- Keeps a motor's end turns electrically apart from the earthed castings round them. One is needed at each end of the stator; a single shape should serve both.
- Inside it: taped end turns, outer radius 29.75 mm, from 4.4 to 14 mm off the stack's end face.
- Outside it: casting bosses come in to a radius of 30.8 mm, and ribs to 16.2 mm off the stack. At each end four bosses stand 90° apart, with a fifth between two of them. Midway between the others, the castings beside the end turns stay outside a radius of 35.9 mm; at the rear the leads pass there.
- At the rear, six leads of 1.6 mm pass outward side by side or stacked, all at one angle.
- Up to 165 V on the winding; about 90 °C in use, 120 °C before a cut-out trips.
- It is laced and varnished with the winding and carries no load.
- 6,000 a year.

Only 1.05 mm separates the end turns from the bosses, so the barrier is a film: PET, 0.25 mm thick. It insulates far beyond 165 V and withstands the cut-out's 120 °C.

Formed hot to a radius of 29.75 mm, it lies on the tape without springing away and leaves 0.8 mm to the nearest boss. It is 13 mm high. Set 2 mm off the stack, it reaches 15 mm, which covers the end turns with 1 mm to spare and stays clear of the ribs.

The ring is open: it spans 325°, and the remaining 35° leaves a gap of about 18 mm for six leads. The opening also lets it be sprung round a finished winding. At the front, where no leads pass, the opening must likewise face midway between two bosses with no fifth between them: there the castings stay 6 mm outside the tape. A plain strip with no holes or tabs is cut with a simple steel-rule die, and the same piece fits both ends.

The part in CadQuery (millimetres):

```python
"""End cuff. Its edge toward the stack is at z = 0, 2 mm off the stack's end face; z points away from the stack."""

import cadquery as cq

LINER_T = 0.25
REFERENCE_LAYER = (24.6, 29.6)
TAPE_T = 0.15
CUFF_R, CUFF_H, CUFF_ARC = REFERENCE_LAYER[1] + TAPE_T, 13, 325

radius = CUFF_R
height = CUFF_H
arc = CUFF_ARC

strip = (
    cq.Workplane("XZ")
    .moveTo(radius, 0)
    .rect(LINER_T, height, centered=False)
    .revolve(arc, (0, 0, 0), (0, 1, 0))
)

result = strip
```
